An indexing table is held at each station by an upright bolt that air moves 7 mm. Heights are for the locked state, from the top of the 5 mm lever plate that hangs on the bolt's lower end; the lever has a 15 mm eye and is held by an M14x1 nut. The bolt is guided in a 20.02 mm bore from 4.2 to 13.2 and a 20 mm bore from 27.2 to 40.2. Between them lies a 36 mm cylinder, sealed by a 32 x 2 O-ring, at up to 8 bar. The notch above starts at 41.2, where it is 19.8 wide, and narrows by 8° a side up to 49.2. It pushes sideways with 4,450 N and must sit without play. A 9.5 mm spring pushes from below, its upper end at 35.2. The notch may arrive 1 mm out of line. 500 a year.

Bolt and piston are one turned piece of case-hardening steel, with shank and cone ground after hardening. The shank is 19.985 mm, a close slide in the 20 mm guide. An 8° cone starts just below the notch and wedges on both flanks. The piston still has 1 mm to its ceiling then, so nothing else stops the bolt first. Downwards it lands on the lower guide after 7 mm.

The nose is tapered again at its tip, and finds a notch up to 1.3 mm out of line. The 10 mm spring bore ends inside the upper guide, so the shank is solid where it comes out at the top. Even at the guide's middle, where it is hollow, bending is 4,450 × 9.7 / 736 = 59 MPa.

The piston is 6 mm thick, with a groove that leaves the 2 mm O-ring 1.75 mm to the cylinder wall, a squeeze of about 12% for low drag. A 14 mm stud below takes lever and nut, and a 6 mm hexagon in the nose holds the bolt while the nut is tightened.

CAD program (CadQuery, mm):

```python
"""Lock bolt, upright and locked. The top of the lever plate is at z = 24.8 (TAIL_Z), not at 0."""

from math import cos, radians, tan
import cadquery as cq

M14X1 = (14, 1, 13)
CORD_W = 2.6
SLIDING_H = 1.75
LEAD = 0.5  # chamfer at fits
PINION_Z = 14.5
SHOULDER = 10.3
BOLT_D = 19.985
CYLINDER_D = 36
WEDGE_ANGLE, WEDGE_Z, NOSE_Z, NOSE_LEAD, NOSE_KEY = 8, 65.3, 71.5, (0.7, 1.2), (6, 4)
PISTON_Z = (45, 51)
PISTON_D = 35.8
TAIL_Z = PINION_Z + SHOULDER
TAIL_END = 10.3
SPRING_BORE = 10
SPRING_TOP = 60


def wedge(z):
    """Radius of the bolt's cone, and half the width of a notch, at a height."""
    return BOLT_D / 2 - (z - WEDGE_Z) * tan(radians(WEDGE_ANGLE))


def nose_profile():
    """From the piston up: shank, cone, lead-in."""
    r, cone_top = BOLT_D / 2, NOSE_Z - NOSE_LEAD[1]
    return [(r, PISTON_Z[1]), (r, WEDGE_Z), (wedge(cone_top), cone_top), (wedge(cone_top) - NOSE_LEAD[0], NOSE_Z)]


r, stud, piston, (low, high) = BOLT_D / 2, M14X1[0] / 2, PISTON_D / 2, PISTON_Z
groove = CYLINDER_D / 2 - SLIDING_H
groove_low, groove_high = (low + high - CORD_W) / 2, (low + high + CORD_W) / 2

bolt = (
    cq.Workplane("XZ")
    .polyline([
        (0, TAIL_END), (stud - LEAD, TAIL_END), (stud, TAIL_END + LEAD), (stud, TAIL_Z), (r - LEAD, TAIL_Z), (r, TAIL_Z + 1),
        (r, low), (piston, low),
        (piston, groove_low), (groove, groove_low), (groove, groove_high), (piston, groove_high),
        (piston, high), *nose_profile(), (0, NOSE_Z),
    ])
    .close()
    .revolve(360, (0, 0, 0), (0, 1, 0))
)

spring_bore = cq.Workplane("XY", origin=(0, 0, TAIL_END)).circle(SPRING_BORE / 2).extrude(SPRING_TOP - TAIL_END)
bolt = bolt.cut(spring_bore)

# holds the bolt while its nut is tightened
key = cq.Workplane("XY", origin=(0, 0, NOSE_Z)).polygon(6, NOSE_KEY[0] / cos(radians(30))).extrude(-NOSE_KEY[1])
key_drill = cq.Workplane("XY", origin=(0, 0, NOSE_Z)).circle(NOSE_KEY[0] / 2).extrude(-(NOSE_KEY[1] + 1.5))
bolt = bolt.cut(key).cut(key_drill)

result = bolt
```
